At the top of a coil-lifting tong, a crane hook pulls with 270 kN on two welded lugs, each 50 mm thick and 300 mm long at the foot, 180 mm apart; this part passes that pull to a king post on its centre line, with a 124 mm shank, a head 148 mm across and 28 mm high, and a 5 mm fillet between them. From the centre line and the face under the lugs, the hook's pin lies 197 mm up with a 90 mm waist, and a hook 132 mm deep must pass between waist and post head; below, a ring gear of 430 mm bore and 597 mm root diameter must run true to the post, a stop dog with an M20 thread hangs at 182 mm radius and 0°, square to the lugs' faces, and a pinion beside the part reaches in to 300 mm radius. A cable bracket with two M6 screws, 16 mm apart at 255 mm radius and −83°, sits on top; 20 are needed a year, for indoor use.

The hook's room decides the section. On a flat plate the post's head would leave 197 − 45 − 28 = 124 mm under the pin, too little for a 132 mm hook, so the head sinks 18 mm into a 150 mm pocket and leaves 142 mm.

The plate is S355, 50 mm thick, with 32 mm left under the head. The seat's edge has a 6 mm chamfer to clear the post's fillet, so the head bears on a ring from 136 to 148 mm: 270 kN / 2,680 mm² = 101 MPa.

A diameter of 540 mm clears the pinion by 30 mm and covers the gear's bolt circle at 243 mm radius, with eight M16 threads and two 12 mm dowels. The blank is flame cut from 55 mm plate, and its pocket is roughed while loose, with 2 mm left on the floor. Welding the lugs moves seat, pocket and underside, so all three are finished after it: the underside is faced to 50 mm for the gear, then the post's seat is bored and honed and the pocket finished in one setting, square to that face. Otherwise the post's head would bear on one side and the gear would wobble. The dowel holes are reamed through gear and plate together, once the gear runs true.

The part in CadQuery (millimetres):

```python
"""Head plate. Its underside lies on z = 0, and the lugs stand on its top at z = 50; constants that end in _Z are heights in the whole tong."""

import math
import cadquery as cq

PITCH = {5: 0.8, 6: 1.0, 8: 1.25, 10: 1.5, 12: 1.75, 16: 2.0, 20: 2.5, 24: 3.0}
CLEAR = {6: 6.6, 8: 9, 10: 11, 12: 13.5, 16: 17.5, 20: 22, 24: 25}  # clearance holes
THREAD_L = {6: 13, 8: 16, 10: 22, 12: 24, 20: 38, 24: 44}  # blind threads
EDGE_BREAK = 0.3
HEAD_D, HEAD_T = 540, 50
POST_SEAT_D = 124
POST_FLANGE = (148, 28)
POST_SUNK, POST_FILLET = 18, 5
POST_POCKET_D, POST_CHAMFER = POST_FLANGE[0] + 2, POST_FILLET + 1
RING_BOLT_R = 243
RING_BOLT_ANGLES, RING_DOWEL_ANGLES, DOWEL_D = [22.5 + 45 * k for k in range(8)], (0, 180), 12
PEG_R = 182
DOG_XY = (PEG_R, 0)
CARRIER_RS = (281, 387)
CARRIER_ENDS = (-83, -108)
CARRIER_SCREWS = [(x, 26) for x in (-8, 8)]


def polar(r, angle):
    return r * math.cos(math.radians(angle)), r * math.sin(math.radians(angle))


def circle_of(r, angles):
    return [polar(r, a) for a in angles]


def top(part):
    return part.faces(">Z").workplane(origin=(0, 0, 0))


def tap(part, places, size):
    """Blind tapped holes: the thread, and the tap drill's run-out below it."""
    part = top(part).pushPoints(places).hole(size, THREAD_L[size])
    return top(part).pushPoints(places).hole(size - PITCH[size], THREAD_L[size] + 2 * PITCH[size])


CARRIER_TURN = cq.Location((0, 0, 0), (0, 0, 1), CARRIER_ENDS[0] + 90)
HEAD_CARRIER_HOLES = [(CARRIER_TURN * cq.Location((x, y - CARRIER_RS[0], 0))).toTuple()[0][:2] for x, y in CARRIER_SCREWS]

part = cq.Workplane("XY").circle(HEAD_D / 2).extrude(HEAD_T).faces("|Z").edges().chamfer(EDGE_BREAK)

# the post's seat and pocket
part = top(part).cboreHole(POST_SEAT_D, POST_POCKET_D, POST_SUNK)
part = part.edges(cq.selectors.RadiusNthSelector(0)).edges(">Z").chamfer(POST_CHAMFER)
part = part.faces(">Z").edges(cq.selectors.RadiusNthSelector(0)).chamfer(EDGE_BREAK)

# ring bolts and dowels, their top rims broken
part = top(part).pushPoints(circle_of(RING_BOLT_R, RING_BOLT_ANGLES)).cskHole(16, 16 + 2 * EDGE_BREAK, 90)
part = top(part).pushPoints(circle_of(RING_BOLT_R, RING_DOWEL_ANGLES)).cskHole(DOWEL_D, DOWEL_D + 2 * EDGE_BREAK, 90)

part = top(part).pushPoints([DOG_XY]).hole(CLEAR[20])
part = tap(part, HEAD_CARRIER_HOLES, 6)

result = part
```
